A small air cylinder needs its front end closed round a moving rod. Depths are from the body's front face.
- Cylinder: 25 mm bore from 3.9 mm down; counterbore 27.5 mm, 2 mm deep, at the mouth.
- A head is bolted flat onto the front face. It has a 14 mm seat, 2 mm deep, and must be centred on the bore by this part.
- Rod: 9.96 mm, ground, sliding 12.7 mm. With the rod fully back, its full diameter starts 10.5 mm down. The part guides it.
- The piston's soft pad, 18 mm across, must stop at 15.3 mm.
- O-rings in stock: 20.6 x 2.4 and 10 x 2 mm.
- Air up to 8 bar, often damp, 5 to 60 °C. No copper-based metals or PTFE.
- 3,000 a year.

One piece must seal, guide, stop and centre, so its diameters have to share one axis. I turn it from acetal, which runs on the rod without a separate bush, and cut spigot, collar, land, bore and grooves in one chucking.

The 27.46 mm collar fills the counterbore and is trapped by the head, so nothing else holds it. A 13.96 mm spigot, 1.5 mm long, centres the head.

Both O-rings sit 12 mm down. That keeps the rod seal on the full diameter even with the rod fully back. Groove floors of 21.2 and 13.4 mm squeeze the rings by about 21 and 14 per cent.

Between collar and land the part is waisted to 15 mm. With 8 bar behind the piston and its pad against the stop, the waist carries 393 N on 98 mm², or about 4 MPa. The 24.92 mm land and the collar lose their play at 60 °C, which is harmless because they do not move. The 10.04 mm bore leaves the rod 0.08 mm of play.

The part in FreeCAD (millimetres):

```python
"""Rod flange. Closes the bore, guides the rod and centres the head. Z runs from the body's front face to the rear."""

import math
import FreeCAD as App
import Part
from FreeCAD import Vector

EDGE = 0.3
RUN_FIT = 0.04  # play of spigot and collar in their bores; land and rod have twice as much
BORE_D = 25
BORE_DEPTH = 46
COLLAR_D, COLLAR_T = 27.5, 2
SPIGOT_D, SPIGOT_L = 14, 1.5
MODULE = 0.8
TEETH = 20
PITCH_R = MODULE * TEETH / 2
ROD_D = 10
SWING = 91
STROKE = PITCH_R * math.radians(SWING)
PISTON_L = 13.5
PAD_T = 1.5
REAR_PAD_T = 3
PISTON_AT = BORE_DEPTH - REAR_PAD_T - PISTON_L
GLAND_L = PISTON_AT - PAD_T - STROKE
WAIST_D, WAIST_END = 15, 8.7
GLAND_RING_AT, GLAND_GROOVE_D, GLAND_GROOVE_W = 12, 21.2, 3.2
ROD_GROOVE_D, ROD_GROOVE_W = 13.4, 2.6


def turned(outline):
    """A section through the axis Z from (diameter, z) corners."""
    points = [Vector(d / 2, 0, z) for d, z in outline]
    return Part.Face(Part.makePolygon(points + points[:1]))


def groove(outer_d, floor_d, middle, width):
    """The four corners of a square groove, in the order of rising z."""
    return [(outer_d, middle - width / 2), (floor_d, middle - width / 2), (floor_d, middle + width / 2), (outer_d, middle + width / 2)]


def gland_diameters():
    """Spigot, collar, sealing land and rod guide; acetal takes twice the play of metal at the last two."""
    return SPIGOT_D - RUN_FIT, COLLAR_D - RUN_FIT, BORE_D - 2 * RUN_FIT, ROD_D + RUN_FIT


spigot, collar, land, bore = gland_diameters()
section = turned([(bore + 2 * EDGE, -SPIGOT_L), (spigot - 2 * EDGE, -SPIGOT_L), (spigot, EDGE - SPIGOT_L), (spigot, 0), (collar, 0),
                  *groove(collar, WAIST_D, (COLLAR_T + WAIST_END) / 2, WAIST_END - COLLAR_T)[:3], (land, WAIST_END),
                  *groove(land, GLAND_GROOVE_D, GLAND_RING_AT, GLAND_GROOVE_W), (land, GLAND_L - EDGE), (land - 2 * EDGE, GLAND_L),
                  (bore + 2 * EDGE, GLAND_L), (bore, GLAND_L - EDGE), *reversed(groove(bore, ROD_GROOVE_D, GLAND_RING_AT, ROD_GROOVE_W)),
                  (bore, EDGE - SPIGOT_L)])
flange = section.revolve(Vector(0, 0, 0), Vector(0, 0, 1), 360)

result = flange
Part.show(result)
```
